150 of these a year: a gearbox output shaft that turns a flexible drive shaft to a mower's cutter.

Measure from the gear's outer face, outward positive.
- Gear: bore 12 mm, keyway for a 4 mm key, 18 mm wide (-18 to 0). It must come off for service. The case's floor is at -23.5 mm.
- Bearings 6002 (bore 15, inner ring 20.4 outside) from 12 to 21 and from 42 to 51 mm. Both are pressed on.
- Rubber lip seal for a 15 mm shaft, from 51.5 to 58.5 mm.
- Flexible core: its end is a 6.3 mm square from 74.8 to 85.8 mm, pushed in from outside. A collar on the core begins at 87 mm.

The load is 2 N m at 5760 rpm. If one cutter jams, the clutch upstream slips at 15.6 N m here. The helical gear's pitch radius is 34.9 mm. Oil inside, wet grass outside.

The gear overhangs its bearings, so the jam sets the size. 15.6 / 0.0349 = 447 N at the teeth, with 168 N of separating force and 120 N of thrust. Over 25.5 mm they bend the 15 mm seat with up to 14 N m, or 43 MPa. The 12 mm seat under the gear sees less than half of that, but its keyway brings it to about 50 MPa. The torque adds 52 MPa of shear there, which makes an equivalent stress of about 103 MPa. The steel's core yields above 500 MPa.

The shaft is turned from 16MnCr5 and case-hardened, so that the seal doesn't wear a groove, and its seats are ground. A 19 mm collar between the bearings is the shoulder for both. It stays below their inner rings' 20.4 mm. The seats are 15.01 mm for a light press.

The gear slides on to 11.98 mm against the step to 15 mm. A key drives it and a circlip holds it.

In the outer end is a 6.4 mm square socket, 12 mm deep. Its 6.6 mm pilot hole goes 4 mm deeper, so the broach cuts only the corners and its chips have room. 3 mm of wall remains outside those corners.

The model, in build123d:

```python
"""Output shaft, along z, outward positive. The gear's outer face, the brief's zero, is at z = 100.5."""

import math
from build123d import *

def tan(degrees):
    return math.tan(math.radians(degrees))


def shaft_line(start, *steps, lead=0.5):
    """The (radius, z) line of a stepped shaft from steps (diameter, end), with a lead-in at each end and shoulder."""
    line, sizes = [], [0, *(d for d, _ in steps), 0]
    for k, (d, end) in enumerate(steps):
        line += [(d / 2 - lead, start), (d / 2, start + lead)] if d - sizes[k] >= 6 * lead else [(d / 2, start)]
        line += [(d / 2, end - lead), (d / 2 - lead, end)] if d - sizes[k + 2] >= 6 * lead else [(d / 2, end)]
        start = end
    return line


SLIP = 0.02
K5 = 0.01
KEYS = {3: (3, 1.8, 1.4), 4: (4, 2.5, 1.8), 5: (5, 3, 2.3), 6: (6, 3.5, 2.8), 8: (7, 4, 3.3)}  # DIN 6885 A by width: height, depth in shaft, in hub
CIRCLIPS = {12: (1, 11.5, 1.1), 18: (1.2, 17, 1.3)}  # DIN 471 by shaft: thickness, groove diameter, groove width
CASE_FRONT = 116.5
GEAR_Z = (82.5, 100.5)
OUTPUT_KEY = (4, 12, sum(GEAR_Z) / 2, 16)
OUTPUT_SPIGOT = (42, 4)
OUTPUT_BEARINGS = (CASE_FRONT - OUTPUT_SPIGOT[1], 142.5)
OUTPUT_SHAFT = shaft_line(79.5, (12 - SLIP, GEAR_Z[1]), (15 + K5, OUTPUT_BEARINGS[0] + 9), (19, OUTPUT_BEARINGS[1]), (15 + K5, 186))
OUTPUT_GROOVE = GEAR_Z[0] - CIRCLIPS[12][2]
SQUARE = 6.4
SOCKET_DEPTH = 12
SOCKET_PILOT, PILOT_DEPTH = 6.6, 16  # with room for the broach's chips
DOWN = (Align.CENTER, Align.CENTER, Align.MAX)


def half_section(outside, inside=None):
    """The section of a round piece from its outside and inside (radius, z) lines."""
    inside = inside or [(0, z) for r, z in (outside[0], outside[-1]) if r]
    with BuildSketch(Plane.XZ) as section:
        Polygon(*outside, *reversed(inside), align=None)
    return section.sketch


def stepped_bore(at, line):
    """A bore of that (radius, z) line."""
    revolve(half_section(line).moved(Pos(*at)), Axis((*at, 0), (0, 0, 1)), mode=Mode.SUBTRACT)


def key_seat(width, shaft, z, length):
    """A DIN 6885 keyway in a shaft, on +x."""
    _, depth, _ = KEYS[width]
    with BuildSketch(Plane.YZ.offset(shaft / 2 - depth)) as seat:
        with Locations((0, z)):
            SlotOverall(length, width, rotation=90)
    extrude(seat.sketch, amount=depth + 1, mode=Mode.SUBTRACT)


def circlip_groove(shaft, z):
    _, root, width = CIRCLIPS[shaft]
    revolve(half_section([(shaft, z), (shaft, z + width)], [(root / 2, z), (root / 2, z + width)]), Axis.Z, mode=Mode.SUBTRACT)


with BuildPart() as shaft:
    revolve(half_section(OUTPUT_SHAFT), Axis.Z)
    circlip_groove(12, OUTPUT_GROOVE)
    key_seat(*OUTPUT_KEY)
    end = OUTPUT_SHAFT[-1][1]
    with Locations((0, 0, end)):
        Box(SQUARE, SQUARE, SOCKET_DEPTH, align=DOWN, mode=Mode.SUBTRACT)
    stepped_bore((0, 0), [(0, end - PILOT_DEPTH - SOCKET_PILOT / 2 * tan(20)), (SOCKET_PILOT / 2, end - PILOT_DEPTH), (SOCKET_PILOT / 2, end)])

result = shaft.part
```
